Lead note for the finger drive's nut, 600 a year (four to a hand). It runs 9.3 mm along a stainless 4 x 1 mm screw with a 60° thread, engages at least 11 mm of it, and moves two 1 mm links. It is greased, and cycles hundreds of times a day.

The links lie at 3 to 4 mm on each side of the screw's axis and need a 3 mm pivot there; call that pivot's axis the datum. Behind it the nut also carries, in this order: the links' round tails, up to 3.0 mm back; a 0.5 mm washer with a 5.7 mm hole; a coil spring, 5.7 mm inside and 7.4 mm long as fitted; and a 0.6 mm retaining ring for a 5.5 mm shaft, groove 4.9 mm.

The channel is 8.4 mm wide and 7.6 mm high; behind it is a 7.55 mm bore. At the open end, lips above and below leave 5.3 mm between them. The nut must stop there, with its stop face 1.5 mm behind the datum. Worst pull: 1.4 kN, shared by both links.

It slides under load on stainless steel, so it is phosphor bronze with grease. Over 11 turns the thread bears 1400 N / (π x 3.46 x 0.54 x 11) mm² = about 22 MPa.

Most of it is round about the screw, so tube, flange and bore are turned in one chucking. The head and the two trunnions are then milled, and the thread is tapped.

The trunnions are 2.97 mm thick and end at ±4.1 mm. Each link pulls 0.6 mm outside the 5.8 mm wide head: 700 N x 0.6 mm / 2.57 mm³ = 163 MPa, which the bronze stands.

The head is 5 mm high and passes between the lips. The flange behind it, 7.4 mm high, doesn't, and so ends the travel. The flange also fits the rear bore. Its sides are cut flush with the head, to leave the links free.

A 5.5 mm tube behind the flange carries washer, spring and ring. It ends 0.5 mm past the ring, 12 mm behind the trunnions.

The model, in CadQuery:

```python
"""Trunnion nut."""

import cadquery as cq

LINK_THICK = 1
PIVOT_D = 3
PIVOT_PLAY = 0.03
SCREW_D = 4
NUT_D, NUT_WIDTH, NUT_HEIGHT, NUT_TUBE = 7.4, 5.8, 5, 5.5  # its flange, its head, and the tube behind them that carries the spring
NUT_NOSE, NUT_SHOULDER, NUT_BACK = 1.7, 1.5, 2.9  # from the trunnions: to the head's front, and back to both faces of the flange
PULL_X = 3
PULL_TAIL = NUT_BACK + 0.1
SPRING_PLATE = (8.2, 7.2, 0.5)  # the washer between a finger's spring and its pull links: wide, high, thick
FINGER_SPRING_FITTED = 7.4
CLIP_GROOVE = (4.9, 0.7)
CLIP_THICK = 0.6
CLIP_LAND = 0.5
CLIP_AT = PULL_TAIL + SPRING_PLATE[2] + FINGER_SPRING_FITTED + CLIP_THICK
NUT_TAIL = CLIP_AT + CLIP_LAND
CRANK_SEAT = PULL_X + LINK_THICK + 0.1


def turned(profile):
    """A solid about z from its half section, [(radius, z), ...]."""
    return cq.Workplane("XZ").polyline(profile).close().revolve(360, (0, 0), (0, 1))


def nut_profile():
    """Tube, groove and flange, behind the trunnions on z = 0."""
    tube, flange, groove, (_, width) = NUT_TUBE / 2, NUT_D / 2, CLIP_GROOVE[0] / 2, CLIP_GROOVE
    return [(0, -NUT_TAIL), (tube, -NUT_TAIL), (tube, -CLIP_AT), (groove, -CLIP_AT), (groove, width - CLIP_AT), (tube, width - CLIP_AT),
            (tube, -NUT_BACK), (flange, -NUT_BACK), (flange, -NUT_SHOULDER), (0, -NUT_SHOULDER)]


head = (
    cq.Workplane("XY")
    .workplane(offset=-NUT_SHOULDER)
    .rect(NUT_WIDTH, NUT_HEIGHT)
    .extrude(NUT_SHOULDER + NUT_NOSE)
)
trunnions = cq.Workplane("YZ").circle((PIVOT_D - PIVOT_PLAY) / 2).extrude(CRANK_SEAT, both=True)
bore = cq.Workplane("XY").circle(SCREW_D / 2).extrude(1.5 * NUT_TAIL, both=True)

result = (
    turned(nut_profile())
    .intersect(cq.Workplane("XY").box(NUT_WIDTH, 2 * NUT_D, 3 * NUT_TAIL))
    .union(head)
    .union(trunnions)
    .cut(bore)
)
```
